Draughts upset a heated-tube gas sensor, so two covers, one from each side, enclose it in still air. Measure from the top of the sensor base, at its centre.

- Base rib: 2 mm thick, 17 mm long, 5 mm high, with two 2.4 mm cross holes 12 mm apart at height 2.5 mm. The covers are held here.
- Sensor tube: 0.7 mm legs 22 mm apart, joined by a level run at height 11 mm. Its windings are 0.8 mm in diameter.
- Copper strap at height 6.5 mm: 24 mm long, reaching 1.5 mm from the middle plane.
- Terminal strip to be held at the top: 7.62 × 2.54 mm, 2.54 mm high, upper face at 21 mm.
- Room: screw heads on the base begin 4.2 mm either side of the middle plane. The valve begins 17 mm from the centre along the base.
- 8,000 covers a year; tooling for one shape only.

With tooling for one shape, both halves have to be the same casting. Each has a 2.4 mm clearance hole on one side of centre and an M2 thread on the other, 6 mm out. Turned to face each other, hole meets thread, and a screw enters from each side.

I die-cast it in aluminium A380, which suits 8,000 a year and spreads heat, so both windings have evenly warm walls round them. Outside, cavity, slot and notch have 3° of draft; only the holes are machined.

The slot floors close to 2 mm, the rib's thickness, while the rims stay 0.3 mm apart, so the screws grip the rib. The same slot passes the tube's legs.

The cavity is 25.4 mm long and leaves 2.2 mm of air beside the windings, behind a 1.4 mm wall. The outer face lies 4 mm from the middle, 0.2 mm clear of the screw heads. A notch at the top takes the terminal strip, with 0.08 mm of play at each face and 0.08 to 0.14 mm at each end, so the strip is glued in. Without draft the notch's ends would drag on the die. Their 3° narrows the notch from 7.9 mm at the rim to 7.77 mm at its floor, 1.2 mm down, and still clears the strip.

The part in OpenSCAD (millimetres):

```openscad
// Sensor shell. One of two like halves that keep still air round the windings; its rim lies on z = 0.
// x runs along the sensor base from its centre, y is the height above the base, and z = 0 is 0.15 mm from the middle plane.

$fn = 96;

M2 = [2, 0.4];
M2_CLEAR = 2.4;
SENSOR_L = 29;
RIB_W = 2;
RIB_H = 5;
SHELL_T = 4;
SHELL_H = 21;
SHELL_GAP = 0.15;  // each half stops short of the middle, so that it grips the rib
SHELL_ROOM_L = 25.4;
SHELL_ROOM_DEPTH = 2.6;
SHELL_DRAFT = 3;
SHELL_R = 1;
SHELL_FILLET = 0.8;
SHELL_SLOT = 24.4;
SHELL_NOTCH = [7.9, 2.7];
SHELL_SCREW_Y = 6;
HEADER_H = 2.54;

room_h = SHELL_H - HEADER_H - RIB_H;
eps = 0.01;

function draft(z) = z * tan(SHELL_DRAFT);

module bore(d, start, end) {
    translate([0, 0, start - eps])
        cylinder(d = d, h = end - start + 2 * eps);
}

// hull of a child that stands in each corner of an l x h rectangle on the x axis
module hull_corners(l, h) {
    hull()
        for (x = [-l / 2 + SHELL_R, l / 2 - SHELL_R], y = [SHELL_R, h - SHELL_R])
            translate([x, y, 0])
                children();
}

module shell_form() {
    height = SHELL_T - SHELL_GAP;
    hull_corners(SENSOR_L, SHELL_H)
        cylinder(h = height, r1 = SHELL_R, r2 = SHELL_R - draft(height));
}

// drafted room with a fillet round its ceiling
module room() {
    depth = SHELL_ROOM_DEPTH - SHELL_GAP;
    fillet_z = depth - SHELL_FILLET;
    fillet_x = SHELL_R - draft(fillet_z) - SHELL_FILLET / cos(SHELL_DRAFT);
    steps = 24;
    translate([0, RIB_H, 0])
        hull_corners(SHELL_ROOM_L, room_h)
            rotate_extrude()
                polygon(concat(
                    [[0, -eps], [SHELL_R + draft(eps), -eps]],
                    [for (i = [0 : steps])
                        let (a = SHELL_DRAFT + (90 - SHELL_DRAFT) * i / steps)
                        [fillet_x + SHELL_FILLET * cos(a), fillet_z + SHELL_FILLET * sin(a)]],
                    [[0, depth]]
                ));
}

// takes the rib and the capillary's legs
module slot() {
    depth = RIB_W / 2 - SHELL_GAP;
    low = SHELL_SLOT / 2 + draft(eps);
    high = SHELL_SLOT / 2 - draft(depth);
    rotate([90, 0, 0])
        linear_extrude(SHELL_H, center = true)
            polygon([[-low, -eps], [low, -eps], [high, depth], [-high, depth]]);
}

// takes the terminal strip
module notch() {
    depth = SHELL_NOTCH[1] / 2 - SHELL_GAP;
    low = SHELL_NOTCH[0] / 2 + draft(eps);
    high = SHELL_NOTCH[0] / 2 - draft(depth);
    translate([0, SHELL_H, 0])
        rotate([90, 0, 0])
            linear_extrude(room_h, center = true)
                polygon([[-low, -eps], [low, -eps], [high, depth], [-high, depth]]);
}

module shell_casting() {
    difference() {
        shell_form();
        room();
        slot();
        notch();
    }
}

difference() {
    shell_casting();
    translate([SHELL_SCREW_Y, RIB_H / 2, 0])
        bore(M2_CLEAR, 0, SHELL_T);
    translate([-SHELL_SCREW_Y, RIB_H / 2, 0])
        bore(M2[0], 0, SHELL_T);
}
```
